A heavy castor swivels on a slewing ring. Under the ring hangs one upright leg that carries the wheels. This part connects the two.

- Ring above: the turning inner ring has a 190 mm bore and a flat lower face out to 259 mm diameter. Eight M12 bolts come down through it on a 215 mm circle and project 21.5 mm below that face.
- The fixed outer ring starts just outside and must not be touched.
- Leg below: steel plate 38 mm thick and 220 mm wide, centred on the swivel axis, of weldable steel.
- The wheels turn with the leg. Stay within 130 mm of the swivel axis.
- Load: 42.6 kN upward, acting 210 mm behind the axis and 100 mm to one side.
- The ring needs a flat seat to turn freely.
- Make 80 a year.

The load acts 233 mm from the axis, so the joint sees 9.9 kN m. On eight bolts at 215 mm the hardest-pulled one takes about 4 x 9.9/(8 x 0.215) = 23 kN, less its share of the upward load. That calls for full threads, so the crown is 22 mm thick and uses all 21.5 mm of bolt without letting the tips through.

It is a disc of 250 mm diameter. That supports the inner ring, stays clear of the outer one and keeps inside the 130 mm radius. A spigot of 189.97 mm, 6 mm high, centres it in the ring's bore.

The bolt circle is turned by half a pitch, so no hole lies over the leg and its welds. S355 welds well to the leg.

The disc is turned from a slug. Welding would pull its face out of flat, so the ring's seat is finished and the threads are cut afterwards.

The model, in CadQuery:

```python
"""Fork crown. The z axis is the swivel axis, with z = 0 on the floor; the ring's lower face lies at RING_Z, 295.22 mm up."""

import cadquery as cq

GA11 = 3.04
PL8 = 7.94
PL19 = 19.05
PL32 = 31.75
HEIGHT = 600
UNDER = HEIGHT - PL8
BEAM_H = 200
SOFFIT = UNDER - BEAM_H
RING_BORE = 190
RING_H = 46
INNER_PCD, RING_BOLTS = 215, 8
SEAT_RECESS = 3
SEAT_TOP = SOFFIT - PL19 - GA11
RING_Z = SEAT_TOP - PL32 + SEAT_RECESS - RING_H
CROWN_D, CROWN_T, CROWN_SPIGOT, CROWN_SPIGOT_H = 250, 22, RING_BORE - 0.03, 6
CROWN_Z = RING_Z - CROWN_T


def make_fork_crown():
    spigot = (
        cq.Workplane("XY", origin=(0, 0, RING_Z))
        .circle(CROWN_SPIGOT / 2)
        .extrude(CROWN_SPIGOT_H)
        .faces(">Z")
        .edges()
        .chamfer(1.0)
    )
    return (
        cq.Workplane("XY", origin=(0, 0, CROWN_Z))
        .circle(CROWN_D / 2)
        .extrude(CROWN_T)
        .faces("<Z or >Z")
        .edges()
        .chamfer(1.0)
        .copyWorkplane(cq.Workplane("XY", origin=(0, 0, RING_Z)))
        .polarArray(INNER_PCD / 2, 180 / RING_BOLTS, 360, RING_BOLTS)
        .hole(12)
        .union(spigot)
    )


result = make_fork_crown()
```
